Each of twelve stator teeth in a servo motor needs insulation between its steel stack and a coil of 44 turns of 0.56 mm wire, fed from a 325 V bus and up to 130 °C hot. The stack is 25.55 mm long; measured from the motor's axis, the tooth is 4.2 mm wide from 17.6 to 26.5 mm, with a 7.2 mm shoe inside that. Neighbouring teeth stand at 30°, the rotor space ends at 16 mm, a flat circuit board must rest 7.5 mm beyond the stack's rear end, and 120,000 are needed a year.

Clip-on plastic halves would need a joint in the middle of the tooth, just where the wire presses. I mould the insulator over the finished stack instead, in PPS with 40% glass, which stays stiff at 130 °C and flows into thin walls.

The liner is 0.8 mm thick along the tooth. Over the stack's ends it becomes a half-round of 2.9 mm radius, so the wire never bends over a steel corner. Two cheeks hold the coil between 18.2 and 25.4 mm from the axis. They lean away from it by 0.1 mm, which serves as draft in a mould that opens across the tooth.

The outer cheek rises 7.5 mm beyond the stack and ends in a low ridge that carries the board. Each cheek stops 0.03 mm short of the midline to the next tooth. On the outer one a vee tongue enters the neighbour's groove, so there is no straight path between coil and back iron.

The part in CadQuery (millimetres):

```python
"""Tooth insulator.

x runs out along the tooth from the motor's axis; z runs along that axis toward the rear, from the middle of the stack.
"""

from math import radians, tan
import cadquery as cq

HALF_SLOT = 15
STATOR_BORE = 32
LAMINATION_T, LAMINATIONS = 0.35, 73
STACK_L = LAMINATION_T * LAMINATIONS
TOOTH_W, SHOE_W, SHOE_TIP, SHOE_ROOT, BACK_IRON = 4.2, 7.2, 16.6, 17.6, 26.5
LINER_T, COIL_IN, COIL_OUT, CHEEK_OUT, CHEEK_H = 0.8, 18.2, 25.4, 27.1, 7.5
FAR = 55  # a length that reaches past the stack's outside


def lean(length, angle):
    return length * tan(radians(angle))


def segment_stack():
    half = [(STATOR_BORE / 2, SHOE_W / 2), (SHOE_TIP, SHOE_W / 2), (SHOE_ROOT, TOOTH_W / 2), (BACK_IRON, TOOTH_W / 2),
            (BACK_IRON, lean(BACK_IRON, HALF_SLOT)), (FAR, lean(FAR, HALF_SLOT))]
    tooth_corners = cq.selectors.BoxSelector(
        (SHOE_ROOT - 0.1, -TOOTH_W / 2 - 0.1, -1), (BACK_IRON + 0.1, TOOTH_W / 2 + 0.1, 1)
    )
    return (
        cq.Workplane("XY")
        .polyline([(x, -y) for x, y in half] + half[::-1]).close()
        .extrude(STACK_L / 2, both=True)
        .edges("|Z").edges(tooth_corners).fillet(0.3)
    )


def racetrack(x, half_width):
    """A section round the tooth at x, with half-round ends over the stack."""
    return cq.Workplane("YZ").workplane(offset=x).slot2D(STACK_L + 2 * half_width, 2 * half_width, 90)


def slot_edge(x, gap):
    """Half the width of a segment at x, less a gap to its neighbour."""
    return lean(x, HALF_SLOT) - gap


def make_tooth_insulator():
    """Moulded over the stack: a liner round the tooth between two cheeks, which lean away from the coil for draft."""
    gap, draft, bore = 0.03, 0.1, STATOR_BORE / 2 + 0.4
    vee = (COIL_OUT + draft + BACK_IRON) / 2
    cheek_in = [(bore, 0), (bore + draft, slot_edge(bore, gap)), (COIL_IN - draft, slot_edge(COIL_IN - draft, gap)), (COIL_IN, 0)]
    cheek_out = [(x, slot_edge(x, gap)) for x in (COIL_OUT + draft, vee - 0.3, vee, vee + 0.3, CHEEK_OUT - draft)]
    # a vee tongue on one edge lies in the groove on the next segment's other edge
    tongue = [(x - 0.08, y + 0.3) if x == vee else (x, y) for x, y in cheek_out]
    groove = [(x + 0.08, 0.3 - y) if x == vee else (x, -y) for x, y in cheek_out]

    inner_cheek = (
        cq.Workplane("XY")
        .polyline(cheek_in + [(x, -y) for x, y in cheek_in[2:0:-1]]).close()
        .extrude(STACK_L, both=True)
        .intersect(racetrack(bore, slot_edge(COIL_IN, -0.2)).extrude(COIL_IN - bore))
    )

    # the outer cheek ends in a low ridge that carries the circuit board
    end = STACK_L / 2 + CHEEK_H
    ridge = [(-10, end - 0.15), (0, end), (10, end - 0.15)]
    outer_cheek = (
        cq.Workplane("XY")
        .polyline([(COIL_OUT, 0), *groove, (CHEEK_OUT, 0), *tongue[::-1]]).close()
        .extrude(STACK_L, both=True)
        .intersect(cq.Workplane("YZ").polyline(ridge + [(-y, -z) for y, z in ridge]).close().extrude(FAR))
    )

    liner = racetrack(COIL_IN - 0.5, TOOTH_W / 2 + LINER_T).extrude(COIL_OUT - COIL_IN + 1)
    return inner_cheek.union(outer_cheek).union(liner).cut(segment_stack())


result = make_tooth_insulator()
```
